We need the face of a small drawing robot. It is an upright panel standing on a level deck, which is the datum for heights.

It closes the front of a channel between two side walls, 35.6 mm apart and 31 mm high. Paper tape, 30 mm high, runs across the panel's back and on along both walls, and is all that joins them. The three pieces ship flat and are folded up by the child.

There is 2.2 mm of depth for the panel, between the tape and the edge of a fin that backs it up to 6.3 mm above the deck. Behind it lie three marker caps, their tops at 29.6 mm, lightly pressed against it.

It carries a self-adhesive wobbly eye, 16.5 mm across and 0.3 g, which must sit wholly above the side walls. The toy is shaken 150 times a second. Volume: 50,000 a year.

The panel carries almost no load, so lightness and a flat face for tape and eye decide the material. Foam board, 2.2 mm thick, fills the depth between tape and fin and is cut on a steel-rule die.

It is 35.6 mm wide, the full distance between the walls. Its side edges then meet the walls' inner corners, and the tape folds there.

The main part is 43 mm high and hides the caps. A 20 mm disc centred on its top edge carries the eye, with at least 1.75 mm of board showing all round. The eye's lower edge is at 43 - 8.25 = 34.75 mm, almost 4 mm above the walls. The whole panel is 53 mm high.

The upper corners have 2.5 mm radii and the notches beside the disc 0.8 mm. The foot is straight and rests on the deck. It has no tabs, since tape, fin and caps already place it.

CAD program (CadQuery, mm):

```python
"""Head front, drawn lying flat: y is the height above the deck, z = 0 the middle of the board's thickness."""

import cadquery as cq

BOARD = 2.2
CORNER = 2.5
EDGE = 0.8  # radius in the notches beside the disc
HEAD_W = 35.6  # the full distance between the side walls
FRONT_H = 43
BROW_D = 20

front = (
    cq.Workplane("XY")
    .rect(HEAD_W, FRONT_H)
    .extrude(BOARD / 2, both=True)
    .translate((0, FRONT_H / 2, 0))
    .edges("|Z and >Y")
    .fillet(CORNER)
)

brow = (
    cq.Workplane("XY", origin=(0, FRONT_H, 0))
    .circle(BROW_D / 2)
    .extrude(BOARD / 2, both=True)
)

front = (
    front.union(brow)
    .edges("|Z")
    .filter(lambda e: abs(abs(e.Center().x) - BROW_D / 2) < 0.1)
    .fillet(EDGE)
)

result = front
```
